- Job: stands on a drone's deck and holds the mast that props the cage's crown. The mast lifts out with the cage, so it must be released by hand tools and never glued.
- Datum: deck top, on the mast's axis; y fore and aft; mm.
- Mast: carbon tube 10 outside, 8.5 inside, its lower end at height 2.
- Deck: M3 screws at y = +14 and -14.
- Whip antenna: 3 mm rod, upright at x = 17, its end at height 2, bonded.
- Room: 24 round the mast's axis.
- Load: 55 N down the mast when the drone presses on a roof.
- Wet, with vibration. 40 a year.

A mast that must come out without glue asks for a clamp, and a clamp asks for a collar that can flex. PA12 does, and sintering forms slit, bolt bosses and antenna socket in one piece.

The tube stands on a 2 mm floor, so the clamp needn't carry the roof load: 55 N on 21.8 mm² of tube end is 2.5 MPa. The collar is 15 mm across, with a 10.3 mm bore 15 mm deep.

A 1.6 mm slit opens one side from height 7 upward. A 1.2 mm level cut at the same height frees that half of the collar from the base; otherwise the stiff foot would hold the jaws apart. One M3 bolt, 9.5 mm from the axis, draws them shut.

Ears 2.5 mm thick reach the deck screws, and a third carries the antenna's 7 mm socket. Everything stays within 21 mm of the axis.

The model, in FreeCAD:

```python
"""Mast foot. The mast stands on the floor of a slit collar, which a bolt draws shut."""

import FreeCAD as App
import Part
from FreeCAD import Vector
from math import cos, radians, sin

Y = Vector(0, 1, 0)
Z = Vector(0, 0, 1)
O = Vector()
M3_CLEAR = 3.4
M3_HEAD_ROOM = 6.4
LEAD_IN = 0.5
TUBE_BORE = 10.3
COLLAR_D = 15
MAST_SEAT = 15
MAST_FLOOR = 2
EAR_T = 2.5
MAST_SCREW, WHIP_AT = 14, Vector(17, 0, 0)
CLAMP_ANGLE, CLAMP_R, CLAMP_Z, CLAMP_HALF, CLAMP_SLIT = 195, 9.5, 12.5, 5.5, 1.6  # the mast's clamp


def polar(r, angle, z=0):
    return Vector(r * cos(radians(angle)), r * sin(radians(angle)), z)


def barrel(start, way, d, a, b):
    """A cylinder on the line through start, from a to b along way."""
    return Part.makeCylinder(d / 2, b - a, start + way * a, way)


def taper(start, way, d0, d1, a, b):
    return Part.makeCone(d0 / 2, d1 / 2, b - a, start + way * a, way)


def socket(start, way, a, b, d):
    """The outside of a socket, with a chamfered mouth at b."""
    return barrel(start, way, d, a, b - 0.8).fuse(taper(start, way, d, d - 1.6, b - 0.8, b))


def bore(start, way, a, b, d):
    """A bore with a lead-in at its mouth b."""
    return barrel(start, way, d, a, b - LEAD_IN).fuse(taper(start, way, d, d + 2 * LEAD_IN, b - LEAD_IN, b))


def link(a, b, normal, width, start, end):
    """A bar with round ends from a to b, from start to end along normal."""
    along = (b - a).normalize() * (width / 2)
    side = along.cross(normal)
    a = a + normal * start
    b = b + normal * start
    bar = Part.Wire([
        Part.LineSegment(a + side, b + side).toShape(),
        Part.Arc(b + side, b + along, b - side).toShape(),
        Part.LineSegment(b - side, a - side).toShape(),
        Part.Arc(a - side, a - along, a + side).toShape(),
    ])
    return Part.Face(bar).extrude(normal * (end - start))


WHIP_D = 3
CLAMP_AT, CLAMP_WAY = polar(CLAMP_R, CLAMP_ANGLE, CLAMP_Z), polar(1, CLAMP_ANGLE - 90)

foot = link(Y * -MAST_SCREW, Y * MAST_SCREW, Z, 9, 0, EAR_T)
for part in (
    link(O, WHIP_AT, Z, 7.5, 0, EAR_T),
    socket(O, Z, 0, MAST_FLOOR + MAST_SEAT, COLLAR_D),
    socket(WHIP_AT, Z, 0, 14, 7),
    link(Z * CLAMP_Z, CLAMP_AT, CLAMP_WAY, 7.4, -CLAMP_HALF, CLAMP_HALF),
):
    foot = foot.fuse(part).removeSplitter()

foot = foot.cut(barrel(CLAMP_AT, CLAMP_WAY, M3_CLEAR, -CLAMP_HALF, CLAMP_HALF))
for s in (-1, 1):
    foot = foot.cut(barrel(CLAMP_AT, CLAMP_WAY * s, M3_HEAD_ROOM + 0.2, CLAMP_HALF, COLLAR_D))
for width, height in ((CLAMP_SLIT, MAST_SEAT), (COLLAR_D + 2, 1.2)):
    slit = Part.makeBox(COLLAR_D, width, height, Vector(0, -width / 2, CLAMP_Z - 5.5))
    slit.rotate(O, Z, CLAMP_ANGLE)
    foot = foot.cut(slit)
foot = foot.cut(bore(O, Z, MAST_FLOOR, MAST_FLOOR + MAST_SEAT, TUBE_BORE))
foot = foot.cut(bore(WHIP_AT, Z, MAST_FLOOR, 14, WHIP_D + 0.3))
for s in (-1, 1):
    foot = foot.cut(barrel(Y * (s * MAST_SCREW), Z, M3_CLEAR, 0, EAR_T))

result = foot.removeSplitter()
Part.show(result)
```
